Shaft for an outdoor cleaning robot: it takes torque from a chain sprocket at one end to a wheel at the other. Measure along the shaft from the wheel-side face of the inner bearing, positive towards the sprocket.
- Bearings 15 x 32 x 9 at 0 to 9 and 28 to 37, with a loose tube between them
- Spacer tube, 15 mm bore, at 37 to 45
- Sprocket, 15 mm bore with a 5 mm keyway, at 45 to 67
- Lip seal for a 20 mm shaft at -8 to -1
- Wheel hub, 15 mm bore with a 5 mm keyway, at -38 to -10

Wheel and sprocket must be held against sliding off. Torque peaks at 16 N m. The wheel carries up to 250 N, which acts within the inner bearing's width. Dew and dust reach the wheel end. Five per robot, 1,500 a year; one of them drives a brush with less torque.

Because the wheel end stands in dew and the seal needs a surface that will not rust, the shaft is turned from 303 stainless bar. Even where a key seat leaves 12 mm of shaft round the 5 mm end thread, 16 N m gives only about 49 MPa in torsion, so the bearings' bore sets the diameter.

One collar, 20 mm across and 10 mm long, does three jobs. The inner bearing sits against one face, the wheel hub against the other, and the seal runs on its rim.

The bearing length is turned to 15.005 mm. Both ends beyond it are 14.96 mm, so hub and sprocket slide on easily, and the bearings need a light press only along the 15.005 mm length. Each end has a key seat 5 mm wide, 18 mm long and 3 mm deep.

Both ends are tapped M5, 16 mm deep, for a screw and washer. The shaft stops 0.5 mm short of the hub and of the sprocket, so each washer clamps the part and not the shaft. The keys carry the torque, and the screws only hold things together.

CAD program (build123d, mm):

```python
"""Axle, along z towards the sprocket; the wheel-side face of the inner bearing lies at z = -29."""

from build123d import *

LEAD_IN = 0.5
PLATE_T = 8
BEARING = (15, 32, 9)
COLLAR_D, COLLAR = 20, (-39, -29)
SEAT_PLAY = 0.04
END_GAP = 0.5
SHAFT_GRIP = 0.005
HUB_LENGTH, SPROCKET_Z, SPROCKET_LENGTH = 28, 16, 22
HUB_END = COLLAR[0] - HUB_LENGTH
KEY = (5, 18)
KEY_SEAT = 3
KEY_GRIP = 0.02
END_SCREW = 5
END_THREAD = 16


def outline(corners):
    """A closed outline through corners (x, y, radius)."""
    area = sum(a[0] * b[1] - a[1] * b[0] for a, b in zip(corners, corners[1:] + corners[:1]))
    with BuildSketch() as sketch:
        Polygon(*[corner[:2] for corner in (corners if area > 0 else corners[::-1])], align=None)
        for x, y, radius in corners:
            if radius:
                fillet(sketch.vertices().sort_by_distance((x, y, 0))[0], radius)
    return sketch.sketch


def stepped(steps, bore=()):
    """Half the section of a turned piece, from steps (diameter, from, to) outside and inside."""
    outer = [(d / 2, z) for d, *ends in steps for z in ends]
    inner = [(d / 2, z) for d, *ends in bore for z in ends] or [(0, outer[0][1]), (0, outer[-1][1])]
    return Plane.XZ * outline([(r, z, 0) for r, z in outer + inner[::-1]])


def rims(part, *wanted):
    """The round edges with these (diameter, height)."""
    circles = part.edges().filter_by(GeomType.CIRCLE)
    return [e for e in circles if any(abs(2 * e.radius - d) < 1e-3 and (e.arc_center - Vector(0, 0, z)).length < 1e-3 for d, z in wanted)]


def level(height):
    """The plane y = height, with x and z as its axes."""
    return Plane.XZ.offset(-height)


WHEEL_KEY, SPROCKET_KEY = COLLAR[0] - HUB_LENGTH / 2, SPROCKET_Z + SPROCKET_LENGTH / 2 - 0.5
AXLE_ENDS = (HUB_END + END_GAP, SPROCKET_Z + SPROCKET_LENGTH - END_GAP)
AXLE_KEYS = (WHEEL_KEY, SPROCKET_KEY)


def key_seats(d, keys, grip=0):
    with BuildSketch(level(d / 2 - KEY_SEAT)) as seats, Locations(*[(0, z) for z in keys]):
        SlotOverall(KEY[1], KEY[0] - grip, rotation=90)
    return seats.sketch


ends = AXLE_ENDS
keys = AXLE_KEYS

seat = BEARING[0] - SEAT_PLAY
with BuildPart() as axle:
    revolve(stepped([(seat, ends[0], COLLAR[0]), (COLLAR_D, *COLLAR), (BEARING[0] + SHAFT_GRIP, COLLAR[1], PLATE_T + 1), (seat, PLATE_T + 1, ends[1])]), Axis.Z)
    chamfer(rims(axle, (seat, ends[0]), (seat, ends[1]), (COLLAR_D, COLLAR[1]), (COLLAR_D, COLLAR[0])), LEAD_IN)
    extrude(key_seats(BEARING[0], keys, KEY_GRIP), amount=-KEY_SEAT, mode=Mode.SUBTRACT)
    with Locations(Pos(Z=ends[1]), Pos(Z=ends[0]) * Rot(180, 0, 0)):
        CounterSinkHole(END_SCREW / 2, END_SCREW / 2 + LEAD_IN, END_THREAD, 60)

result = axle.part
```
